- Ties a fibre cable's yarn and jacket to a plug's housing, so that pull and twist never reach the glass.
- Datum: the part's front face, y = 0, on the cable's axis, with the cable toward +y; mm.
- Housing seat: a hexagonal slot, 5.1 across flats, from y = -0.1 to 1.0. Behind it is a wall 1.0 thick with a 3.1 hole.
- Cable: 3.0 outside, jacket 0.5 thick, aramid yarn under it. The jacket is cut off at y = 6.4.
- A crimp ring closes over yarn and jacket from y = 2.4 to 9.9.
- The two fibres pass through in a plastic sleeve, 1.1 diameter.
- Load: 90 N along the cable, plus twist by hand.
- Quantity: 200,000 a year.

Hexagonal brass bar, C360, already has the shape that resists twist. The anchor is turned, drilled, grooved and parted off from 5.0 bar in one set-up.

The hexagon remains as a flange 1.0 long. Under 90 N it bears on 14 mm² of the wall around the 3.1 hole, about 6 MPa.

Behind it, a 3.0 barrel passes through the wall and carries the yarn. Two grooves, 0.6 wide and 2.6 across the floor, give the crimped ring an edge to hold against. The barrel ends at 6.4, where the jacket begins, at the same diameter as the cable.

From there a spigot, 2.0 in diameter and 3.6 long, enters the jacket and backs it from inside while the ring is squeezed on.

The 1.2 bore clears the sleeve and is countersunk at the cable end. The weakest section, the spigot, is π/4 x (2.0² - 1.2²) = 2.0 mm², or 45 MPa if it took the whole pull.

The part in OpenSCAD (millimetres):

```openscad
// Crimp anchor. A hexagon against twist, a grooved barrel for the yarn, and a spigot that enters the jacket.

$fn = 96;

PLAY = 0.1;
CABLE_D = 3;
JACKET_WALL = 0.5;
BARREL_L = 6.4;
ANCHOR_L = 10;
ANCHOR_BORE = 1.2;
FLANGE_AF = 5;
FLANGE_L = 1;
SPIGOT_D = CABLE_D - 2 * JACKET_WALL; // backs the jacket from inside
GROOVE_YS = [3.4, 4.8]; // the yarn is crimped into these
GROOVE_W = 0.6;
GROOVE_D = 2.6;
eps = 0.01;

// Stands its children, drawn along z, along y.
module along_y(y0 = 0) {
    translate([0, y0, 0])
        rotate([-90, 0, 0])
            children();
}

// A cylinder along y.
module rod(d, y0, y1) {
    along_y(y0)
        cylinder(d = d, h = y1 - y0);
}

// A cylinder along y from the origin, with a chamfer at its far end.
module chamfered_rod(d, length) {
    hull() {
        rod(d, 0, length - PLAY);
        rod(d - 2 * PLAY, 0, length);
    }
}

// A hexagon along y, with corners at +z and -z and two flats facing along x.
module hexagon(af, y0, y1) {
    along_y(y0)
        rotate(30)
            cylinder(d = af / cos(30), h = y1 - y0, $fn = 6);
}

module groove(y) {
    difference() {
        rod(FLANGE_AF, y, y + GROOVE_W);
        rod(GROOVE_D, y - eps, y + GROOVE_W + eps);
    }
}

// The bore, with a 90 degree countersink at the spigot's end.
module bore() {
    rod(ANCHOR_BORE, -eps, ANCHOR_L + eps);
    along_y(ANCHOR_L - PLAY)
        cylinder(
            r1 = ANCHOR_BORE / 2,
            r2 = ANCHOR_BORE / 2 + PLAY + eps,
            h = PLAY + eps
        );
}

difference() {
    union() {
        hexagon(FLANGE_AF, 0, FLANGE_L);
        chamfered_rod(CABLE_D, BARREL_L);
        chamfered_rod(SPIGOT_D, ANCHOR_L);
    }
    for (y = GROOVE_YS)
        groove(y);
    bore();
}
```
